- Leads a coated optical fibre, 0.25 mm thick, through a small coil spring, and keeps epoxy off the coils while the fibre is glued in.
- Datum: the shoulder on the ferrule carrier where the tube starts; x back.
- Carrier tail: Ø1.0, 2.2 long, with a barb of Ø1.1. The tube must stay on it without glue.
- Spring around it: bore 1.46, from x = -1.0 to 6.4 at rest.
- Fixed bore behind the spring: Ø1.4 from x = 6.4 on. The tube must already be in it at rest, so that it cannot catch on the edge.
- The carrier and tube slide back up to 1.0 mm and return, at every mating.
- Indoor air, -20 to 60 °C.
- 1,200,000 a year.

PTFE suits this: epoxy hardly sticks to it, it slides easily in the fixed bore, and it stretches over the barb. A plain length cut from extruded tube is enough.

The bore is 1.0 mm, the size of the tail, so only the 1.1 mm barb stretches it, by a tenth. The wall is 0.15 mm. That makes the tube 1.3 mm outside, with 0.05 mm a side in the 1.4 mm bore, and about 1.4 mm over the barb, where the spring still clears it by 0.03 mm a side.

At 7.0 mm long it runs through the rest of the spring and 0.6 mm into the fixed bore at rest, and 1.6 mm when pushed back. It therefore never leaves the bore.

CAD program (FreeCAD, mm):

```python
"""Guide tube."""

import FreeCAD as App
import Part
from FreeCAD import Vector

TUBE_D, TUBE_WALL, TUBE_L = 1.3, 0.15, 7.0

origin = Vector(0, 0, 0)
axis = Vector(1, 0, 0)

outer = Part.makeCylinder(TUBE_D / 2, TUBE_L, origin, axis)
bore = Part.makeCylinder(TUBE_D / 2 - TUBE_WALL, TUBE_L, origin, axis)

result = outer.cut(bore)
Part.show(result)
```
